The plunger rod of a coffee press slides through the lid in this bush. Depths are from the lid's top face.

- Rod: 5 mm steel, pushed by hand with 20 N up to 14 mm off its centre. It mustn't jam.
- The lid's central hole is 8.5 mm wide at the top and 8.0 mm at the bottom, 29.3 mm down, where its boss ends.
- Downward travel stops when a knob with a 10.8 mm foot is 1.8 mm above the lid, with up to 100 N.
- Upward travel stops when a 9 mm collar on the rod is 30.3 mm below it. The lid is then lifted by this stop.
- The bush must not come out of the lid.
- Steam and coffee to 100 °C, food contact, no lubricant.
- 50,000 needed yearly.

Both stops fix the bush's length at 32.1 mm, and I use all of it for guiding. A push 14 mm off centre then loses about 2 × 0.3 × 14/32 = 26 % to friction, so the rod keeps moving.

Unfilled polypropylene slides dry on steel, bears 100 °C and can be softened for staking. The bore is 5.3 mm at the top and opens to 5.9 mm below: half a degree of draft for the moulding core. Outside, the barrel narrows from 8.4 to 7.9 mm to follow the lid's hole.

An 11 mm flange, 1.8 mm thick, rests on the lid and takes the knob. Its flat top has about 56 mm², so 100 N makes 1.8 MPa.

The piece is injection moulded with a plain tail. Once in the lid, the tail is heat staked to a flare 10 mm across and 1 mm thick. That locks the bush and forms the lower stop.

CAD program (FreeCAD, mm):

```python
"""Rod guide. A plastic bush, long so that the rod doesn't cock in it, heat staked under the boss; its two ends stop the plunger."""

from math import radians, tan

import FreeCAD as App
import Part
from FreeCAD import Vector

RIM = 195.5
SHEET = 0.61
FLOOR = 12
LID_H = 7
LID_TOP = RIM + LID_H
GUIDE_FLANGE_D, GUIDE_FLANGE_H = 11, 1.8
GUIDE_D = 8.4
GUIDE_BORE = 5.3
GUIDE_DRAFT = 0.5
GUIDE_FLARE_D = 10
GUIDE_FLARE_H = 1
STROKE, GROUNDS_H = 120, 28  # 1.05 l lies under the raised mesh: a litre of water and its coffee
SPACER_L = 11
MESH_T = 0.6
MESH_Z = FLOOR + GROUNDS_H
PLATE_Z = MESH_Z + MESH_T
SPACER_Z = PLATE_Z + SHEET
GUIDE_L = LID_TOP - (SPACER_Z + SPACER_L + STROKE)


def guide_wall(depth):
    """The guide's inner and outer radius at that depth under its flange."""
    taper = tan(radians(GUIDE_DRAFT))
    return GUIDE_BORE / 2 + (GUIDE_FLANGE_H + depth) * taper, GUIDE_D / 2 - depth * taper


flange, flare, grip = GUIDE_FLANGE_D / 2, GUIDE_FLARE_D / 2, GUIDE_L - GUIDE_FLARE_H

points = [
    Vector(r, 0, z)
    for r, z in [
        (guide_wall(GUIDE_L)[0], -GUIDE_L),
        (flare, -GUIDE_L),
        (flare, -grip),
        (guide_wall(grip)[1], -grip),
        (GUIDE_D / 2, 0),
        (flange, 0),
        (flange, GUIDE_FLANGE_H),
        (GUIDE_BORE / 2, GUIDE_FLANGE_H),
    ]
]
profile = Part.Face(Part.makePolygon(points + points[:1]))
guide = profile.revolve(Vector(0, 0, 0), Vector(0, 0, 1), 360)

top_rim = [
    e
    for e in guide.Edges
    if isinstance(e.Curve, Part.Circle)
    and abs(e.Curve.Radius - flange) < 1e-4
    and abs(e.Curve.Center.z - GUIDE_FLANGE_H) < 1e-4
]
result = guide.makeFillet(0.5, top_rim)

Part.show(result)
```
